Design the lever that swings an animatronic dinosaur's tail from side to side. It turns with an upright steel shaft of 25 mm diameter, and a push rod with a ball end is bolted to it by an M8 screw, 120 mm from the shaft's axis. A locking nut goes on the screw behind the lever. The rod pushes and pulls with 540 N in normal running and 1.5 times that at the motor's peak, reversing at every swing of 22° to each side. The lever works in damp air under the skin. Forty are needed a year.

The rod pushes parallel to the lever's face, just beside it, so a flat plate loaded edgewise is the natural shape. I cut it from 8 mm S355.

The outline wraps two circles: 21 mm radius at the shaft and 12 mm at the rod, joined by straight tangents. It is deepest at the shaft, where bending is greatest. Just outside the hub the section is about 39 mm deep, and 540 N × 99 mm = 53 N m gives 26 MPa there, or 40 MPa at the motor's peak. That is low enough for a welded part whose load reverses all day.

The shaft hole is 25.2 mm. The 0.2 mm lets the lever slide to its place and be turned to its angle before welding, with 8.4 mm of steel left around it.

At the other end the plate is tapped M8, so the screw holds in the lever itself and the nut only locks it. The laser cuts the blank; the thread is the one extra operation.

The model, in CadQuery:

```python
"""Tail rocker."""

import math
import cadquery as cq

WELD_PLAY = 0.2
ROCKER_T = 8

seat = 25
length = 120
hub = seat / 2 + 8.5
tip = 12

# where the straight flanks touch the hub and the tip
angle = math.acos((hub - tip) / length)
ax, ay = hub * math.cos(angle), hub * math.sin(angle)
bx, by = length + tip * math.cos(angle), tip * math.sin(angle)

result = (
    cq.Workplane("XY")
    .moveTo(bx, by)
    .lineTo(ax, ay)
    .threePointArc((-hub, 0), (ax, -ay))
    .lineTo(bx, -by)
    .threePointArc((length + tip, 0), (bx, by))
    .close()
    .moveTo(0, 0)
    .circle((seat + WELD_PLAY) / 2)
    .moveTo(length, 0)
    .circle(8 / 2)
    .extrude(ROCKER_T)
)
```
